Each foot of a rolling toy has a gear case in two halves that meet on the foot's middle plane. Design the left half. Distances are left, back and up from the sole's centre at floor level.

- Motor: 20 high, 15 wide, 25 long, axis 19.9 up, shaft face 4.5 back; nose 6.15 mm and tail 10 mm across. Solder tags on its left flat, 18.1 forward, 4 above and below the axis, reaching 9.7 left.
- Gear pins, 2 × 16 mm, centred on the plane, 19.9 up: crown gear (20.2 mm across, left face 4.4) at 18.5 back; second gear (left face 1.2) at 30 back.
- Axles, 2 mm, 13 up: driven 38.5 back, with a gear 17.7 mm across; idler 34 forward.
- Wheels start 11.5 left.
- Sole: a screw post 12 high, 13.5 left, 9 forward, for a 2.6 mm screw. Its floor, 2 to 3.6 up, is open under the case from 25.7 to 49.8 back; two ribs 7.4 high carry the case.
- Right half: two 5.5 mm bosses for 2.6 mm screws end on the plane, at 30 forward and 22.5 up, and at 43.5 back and 25.8 up.
- Loads: 8 N on an axle, 9.4 N between the last gears.
- 200,000 a year.

One ABS moulding locates the left ends of all the shafts, so the gear centres depend on the tools and not on assembly. Walls are 1.5 mm, and ribs cradle the motor by its nose, tail and flat.

The axles run directly in 2.15 mm bores. Bosses carry them out to 11.3 mm, which leaves 0.2 mm to each wheel and gives 5.3 mm of bearing. At 8 N that is under 1 MPa, so bushes would be wasted.

The crown gear's rim passes only 0.35 mm from the second gear's pin, so a normal boss there would foul it. I set that boss back behind the crown gear, and a 2.2 mm nose beside it stops the second gear instead.

The floor drops round the driven axle to clear its gear. A window lets the motor's tags out. One ear sits on the sole's post, its hole cored by a slide, and two wells take the screws that close the case.

The model, in FreeCAD:

```python
"""Drive case left."""

import math
import FreeCAD as App
import Part
from FreeCAD import Vector


def sin(angle):
    return math.sin(math.radians(angle))


def cos(angle):
    return math.cos(math.radians(angle))


def tan(angle):
    return math.tan(math.radians(angle))


def polar(centre, radius, angle):
    return centre[0] + radius * cos(angle), centre[1] + radius * sin(angle)


def rectangle(a0, a1, b0, b1, radius=0):
    return [(a0, b0, radius), (a1, b0, radius), (a1, b1, radius), (a0, b1, radius)]


THIN_WALL = 1.5  # small shells and gear cases
RIB = 1.2
DRAFT = 1.5
CORE_DRAFT = 0.8  # bosses, ribs and wells; the bores for pins and axles are straight
SEAM = 0.1  # each half stops this short of the middle, so that the bosses bear
CLOSE_PLAY = 0.15
BOSS, WELL_BOSS, WELL, WELL_FLOOR = 5.5, 7.9, 5.5, 1.8  # a screw's boss, and the well that its head lies in
CLEAR_HOLE = 2.9
FAR = 70  # features that end in a wall are drawn this long
MODULE = 0.5
SHIFT = 0.3
MESH_CLOSING = 0.05  # the centres stand this much closer, since the load opens them by the pins' play
PIN = 2
PIN_LENGTH = 16
PIN_SEAT = 2.04
MOTOR_TEETH = 9
PINION_TEETH = 10
REDUCTION_TEETH = 36
AXLE_TEETH = 34
CROWN_WEB = 1.4
MOTOR_FLATS = 15
MOTOR_LENGTH = 25
MOTOR_NOSE = (6.15, 1.6)
MOTOR_TAIL = (10, 2)
TAG_WINDOW = (0.4, 4.6, 6.2)
END_PLAY = 0.2


def centres(teeth):
    """From a pinion to a wheel with so many teeth."""
    return MODULE * (PINION_TEETH + teeth) / 2 - MESH_CLOSING


WHEEL_D = 26
WHEEL_X = 11.5
DRIVE_AXLE, IDLER_AXLE = (38.5, WHEEL_D / 2), (-34, WHEEL_D / 2)
FOOT_REDUCTION = polar(DRIVE_AXLE, centres(AXLE_TEETH), 141)
FOOT_CROWN = (FOOT_REDUCTION[0] - centres(REDUCTION_TEETH), FOOT_REDUCTION[1])
FOOT_MOTOR = (FOOT_CROWN[0] - 14, FOOT_CROWN[1])
FOOT_REDUCTION_X = 1.2
SOLE_Z = 2
DRIVE_CASE_HALF, DRIVE_CASE_FLOOR, DRIVE_CASE_TOP = 9.3, 7.4, 32.4
DRIVE_CASE = [(-40.5, DRIVE_CASE_FLOOR, 4), (25.5, DRIVE_CASE_FLOOR, 3), (32, SOLE_Z, 5), (45, SOLE_Z, 5), (50.5, 8, 5), (50.5, DRIVE_CASE_TOP, 6),
              (-31, DRIVE_CASE_TOP, 6), (-40.5, 22, 5)]
DRIVE_CASE_SCREWS = [(-30, 22.5, 0), (43.5, 25.8, 0)]
DRIVE_EAR, DRIVE_EAR_Z = (13.5, -9), 12  # (x, y) of the screw


def spot(axis, level, a, b):
    """A point at that level along the axis; a and b are its other two coordinates, in their order."""
    return Vector(*{"X": (level, a, b), "Y": (a, level, b), "Z": (a, b, level)}[axis])


def side_normals(points):
    """The outward normals of an anticlockwise outline's sides."""
    return [Vector(q[1] - p[1], p[0] - q[0], 0).normalize() for p, q in zip(points, [*points[1:], points[0]])]


def grown(points, by):
    """An outline of corners (a, b, radius) with its sides moved outward."""
    normals, out = side_normals(points), []
    for k, (a, b, radius) in enumerate(points):
        before, after = normals[k - 1], normals[k]
        move = (before + after) * (by / (1 + before.dot(after)))
        convex = math.copysign(1, after.dot(Vector(a - points[k - 1][0], b - points[k - 1][1], 0)))
        out.append((a + move.x, b + move.y, radius + convex * by if radius else 0))
    return out


def outline(points, level):
    """A closed wire round corners (y, z, radius) at x = level."""
    corners, marks, edges = [Vector(level, p[0], p[1]) for p in points], [], []
    for k, corner in enumerate(corners):
        radius = points[k][2]
        if not radius:
            marks.append([corner])
            continue
        back = (corners[k - 1] - corner).normalize()
        on = (corners[(k + 1) % len(corners)] - corner).normalize()
        half = math.degrees(back.getAngle(on)) / 2
        setback = radius / tan(half)
        middle = (back + on).normalize() * (setback * (1 - sin(half)) / cos(half))
        marks.append([corner + back * setback, corner + middle, corner + on * setback])
    for mark, following in zip(marks, [*marks[1:], marks[0]]):
        if len(mark) == 3:
            edges.append(Part.Arc(*mark).toShape())
        edges.append(Part.LineSegment(mark[-1], following[0]).toShape())
    return Part.Wire(edges)


def prism(points, start, end, draft=DRAFT, t=0):
    """An outline drawn along x from start to end, narrowing by the draft; t draws its sides and its end in."""
    end -= t
    wires = [outline(grown(points, -t - (level - start) * tan(draft)), level) for level in (start, end)]
    return Part.makeLoft(wires, True, True)


def rod(axis, at, d, start, end, draft=0):
    """A round pin or hole of diameter d at its start, narrowing by the draft."""
    base, way, length = spot(axis, start, *at[:2]), spot(axis, 1, 0, 0), end - start
    if draft == 0:
        return Part.makeCylinder(d / 2, length, base, way)
    return Part.makeCone(d / 2, d / 2 - length * tan(draft), length, base, way)


def well_boss(site, socket=1.0):
    """The boss round a screw's well; its socket locates the other half's boss."""
    a, b, level = site
    base, way, reach = Vector(level - socket, a, b), Vector(1, 0, 0), BOSS / 2 + 0.06
    boss = Part.makeCone(WELL_BOSS / 2, WELL_BOSS / 2 + FAR * tan(CORE_DRAFT), FAR + socket, base, way)
    return boss.cut(Part.makeCone(reach + 0.15, reach, socket, base, way))


def well(site):
    floor = site[2] + WELL_FLOOR
    hole = rod("X", site, CLEAR_HOLE, site[2] - 0.5, floor + 1)
    return hole.fuse(rod("X", site, WELL, floor, floor + FAR, -CORE_DRAFT))


def rib(a0, a1, b0, b1, start):
    """A rib with its free edge at start, thickening toward the wall."""
    return prism(rectangle(a0, a1, b0, b1), start, start + FAR, -CORE_DRAFT)


def pitch_radius(teeth):
    return MODULE * teeth / 2


CROWN_TO_MOTOR = pitch_radius(MOTOR_TEETH) + MODULE * (SHIFT + 1.25)  # from the crown's web to the motor's axis


def drive_case_skin(t):
    return prism(DRIVE_CASE, -3, DRIVE_CASE_HALF, 1, t)


y, z = FOOT_MOTOR
wall, tail = DRIVE_CASE_HALF - THIN_WALL, y - MOTOR_LENGTH
crown_face = CROWN_TO_MOTOR + CROWN_WEB + END_PLAY
faces = {FOOT_CROWN: crown_face, FOOT_REDUCTION: crown_face,
         DRIVE_AXLE: wall - 2 + END_PLAY, IDLER_AXLE: wall - 2 + END_PLAY}

# Bosses and ribs that stand in the room
inner = [rod("X", polar(FOOT_REDUCTION, 2.5, 30), 2.2, FOOT_REDUCTION_X + END_PLAY, FAR, -CORE_DRAFT)]
for at, face in faces.items():
    boss = rod("X", at, 4.4, face, FAR, -CORE_DRAFT)
    # the seam line points at 30 degrees, where the small rod covers it
    inner.append(boss.rotated(Vector(0, *at), Vector(1, 0, 0), -60))
cradles = [rib(a, a + RIB, 0, FAR, SEAM) for a in (y + 0.15, tail - RIB - 0.15)]
inner += [cradle.cut(rod("Y", (0, z), d + 0.06, -FAR, FAR)) for cradle, d in zip(cradles, (MOTOR_NOSE[0], MOTOR_TAIL[0]))]
inner += [rib(a, a + RIB, z - 5, z + 5, MOTOR_FLATS / 2 + 0.03) for a in (y - 6, tail + 5)]
inner += [well_boss(site) for site in DRIVE_CASE_SCREWS]

# Half shell in front of the rim's plane
behind = Part.makeBox(FAR, 2 * FAR, FAR, Vector(SEAM - FAR, -FAR, -FAR / 4))
room = drive_case_skin(THIN_WALL).fuse(behind).cut(inner)
part = drive_case_skin(0).cut(room)

# Axle hubs and the ear
ear_x, ear_y = DRIVE_EAR
hubs = [rod("X", at, 5, DRIVE_CASE_HALF - 0.5, WHEEL_X - END_PLAY, DRAFT) for at in (DRIVE_AXLE, IDLER_AXLE)]
ear = prism(rectangle(ear_y - 4.5, ear_y + 4.5, DRIVE_EAR_Z - 0.05, DRIVE_EAR_Z + WELL_FLOOR + 0.05), DRIVE_CASE_HALF - 0.5,
            ear_x + 3.4, CORE_DRAFT)
part = part.fuse(hubs + [ear]).removeSplitter()

# Pin seats, axle holes, screw holes and the window for the motor's tags
first, last, half = TAG_WINDOW
tools = [rod("X", at, PIN_SEAT, 0, PIN_LENGTH / 2 + 0.2) for at in (FOOT_CROWN, FOOT_REDUCTION)]
tools += [rod("X", at, PIN + CLOSE_PLAY, 0, FAR) for at in (DRIVE_AXLE, IDLER_AXLE)]
tools.append(rod("Z", DRIVE_EAR, CLEAR_HOLE, 0, FAR))
tools += [well(site) for site in DRIVE_CASE_SCREWS]
tools.append(prism(rectangle(tail + first, tail + last, z - half, z + half, 0.8), wall - 1, DRIVE_CASE_HALF + 1))

result = part.cut(tools).removeSplitter()
Part.show(result)
```
